- Carries a hand-held gas detector on a robot's forearm.
- Rail: MIL-STD-1913, 150 mm long, 21.2 mm wide, 9.4 mm high, with 5.3 mm slots every 10 mm, the first 14 mm from its rear end.
- Datum: rail's rear end, centre line and foot. The forearm's surface is at the foot. Ahead of the rail it carries a camera mount, which starts at x = 220, 25 mm high, and rises further on.
- Clamp: a separate jaw grips the rail's +y edge. Its two 2.9 mm tapping screws enter the holder at x = 32 and 106, 13.3 mm up. The jaw runs from x = 24 to 114 and reaches 16.5 mm up, where its heel bears on the holder at y = 14.
- Detector: 148 x 40 x 39 mm with 13 mm corner radii, 230 g. M4 thread in the middle of its rear end, air inlet at the front. Its display lies on top, 42 to 90 mm from its rear end, and must stay readable.
- The arm swings to any angle and gets knocked. Outdoors.
- 200 a year.

Two things need holding: the holder to the rail, and the detector to the holder. A fixed hook runs along the rail's far edge, and the jaw's screws pull the near edge tight. A 5 mm lug drops into the rail slot at x = 84, so knocks along the arm do not rely on friction.

The detector slides in from the front, with 0.25 mm of play all round, into a trough with low sides. It goes in before the holder is clamped to the rail, as the camera mount leaves only 72 mm ahead of it and the straps need 110 mm; to change the detector, the holder comes off first. Two closed straps, each 14 mm wide, pass over it and leave the display free between them. One M4 screw through the 8 mm rear wall holds it, and the front stays open for the inlet.

Hook, lug and closed straps in one piece would need several slides in a mould. Sintered PA12 needs none. The foot clears the forearm by 1.5 mm, so the holder bears on the rail alone. Two openings lighten the floor.

The model, in build123d:

```python
"""Detector holder. Hooks over the rail's far edge, and a jaw clamps the near one; y = 0 is the rail's middle, its rear end is at x = 176 and its foot at z = 50."""

from build123d import *

PX = (1, 0, 0)
NX = (-1, 0, 0)
PY = (0, 1, 0)
HANGING = (Align.CENTER, Align.CENTER, Align.MAX)
CLEARANCE = {2: 2.4, 2.5: 2.9, 3: 3.4, 4: 4.5, 5: 5.5, 6: 6.6}
TAPPING_PILOT = 2.3
FOREARM_Z = (2, 50)
RAIL_X, RAIL_SLOT, RAIL_PITCH, FIRST_SLOT = (176, 326), 5.3, 10, 14
RAIL_SECTION = [(7.8, 0), (7.8, 3.2), (10.6, 6), (10.6, 6.6), (7.8, 9.4)]  # MIL-STD-1913
HOLDER_X, DETECTOR_X, DETECTOR_Z, DETECTOR_W, STRAP_X = (168, 322), (176, 324), (68, 107), 40, (196, 272)
JAW_X, JAW_SPOTS = (200, 290), [(208, 63.3), (282, 63.3)]


def level(z):
    return Plane.XY.offset(z)


def flank(y):
    """Sketch plane in (x, z); it extrudes toward -y."""
    return Plane.XZ.offset(-y)


def station(x):
    """Sketch plane in (y, z); it extrudes toward +x."""
    return Plane.YZ.offset(x)


def mouths(out, at, spots):
    """Hole mouths on the face that looks along out; spots are the other two coordinates."""
    axis = [abs(v) for v in out].index(1)
    return [Location(Plane((*spot[:axis], at, *spot[axis:]), x_dir=PY if axis == 0 else PX, z_dir=out)) for spot in spots]


def sunk(places, depth):
    return [place * Pos(0, 0, -depth) for place in places]


def drill(places, d, depth, start=0):
    with Locations(*sunk(places, start)):
        Cylinder(d / 2, depth, align=HANGING, mode=Mode.SUBTRACT)


def outline(*corners):
    """A closed outline; a corner is (x, y) or (x, y, radius)."""
    points = [corner[:2] for corner in corners]
    if sum(a[0] * b[1] - a[1] * b[0] for a, b in zip(points, points[1:] + points[:1])) < 0:
        points.reverse()
    with BuildSketch() as shape:
        Polygon(*points, align=None)
        for corner in corners:
            if len(corner) > 2:
                fillet(shape.vertices().sort_by_distance((*corner[:2], 0))[0], corner[2])
    return shape.sketch


def panel(x0, x1, y0, y1, radius):
    return outline((x0, y0, radius), (x1, y0, radius), (x1, y1, radius), (x0, y1, radius))


(x0, x1), (z0, z1), foot = HOLDER_X, DETECTOR_Z, FOREARM_Z[1] + 1.5
middle = (0, (z0 + z1) / 2)
with BuildPart() as holder:
    extrude(station(x0) * outline((-14, foot), (14, foot), (14, z0 - 4), (22.5, z0 + 5, 3), (22.5, z0 + 14), (-22.5, z0 + 14), (-22.5, z0 + 5, 3), (-14, z0 - 4)), x1 - x0)
    for x, length in ((x0, DETECTOR_X[0] - x0), *[(x, 14) for x in STRAP_X]):
        with BuildSketch(station(x)):
            with Locations(middle):
                RectangleRounded(DETECTOR_W + 6, z1 - z0 + 6, 4 if x == x0 else 16)
        extrude(amount=length)
    with BuildSketch(station(DETECTOR_X[0])):
        with Locations(middle):
            RectangleRounded(DETECTOR_W + 0.5, z1 - z0 + 0.5, 13)
    extrude(amount=x1 - x0, mode=Mode.SUBTRACT)
    hook = outline((20, 0), (20, 9.4), (-7.8, 9.4), (-10.9, 6.3), (-8.1, 3.5), (-8.1, 0))
    extrude(Pos(0, 0, FOREARM_Z[1]) * (station(x0) * hook), x1 - x0, mode=Mode.SUBTRACT)
    with Locations((RAIL_X[0] + FIRST_SLOT + 7 * RAIL_PITCH, 0, FOREARM_Z[1] + RAIL_SECTION[-1][1])):
        Box(RAIL_SLOT - 0.3, 12, 2.6, align=HANGING)  # the lug that enters a slot of the rail
    for x in (STRAP_X[0] + 18, STRAP_X[1] + 18):
        extrude(level(foot) * panel(x, x + 26, -7, 7, 3), z0 - foot, mode=Mode.SUBTRACT)
    extrude(flank(24) * panel(JAW_X[0] - 2, JAW_X[1] + 2, foot, z0 - 1, 1), 10, mode=Mode.SUBTRACT)
    drill(mouths(PY, 14, JAW_SPOTS), TAPPING_PILOT, 12)
    drill(mouths(NX, x0, [middle]), CLEARANCE[4], DETECTOR_X[0] - x0)
    drill(mouths(NX, x0, [middle]), 8.5, 4)

result = holder.part
```
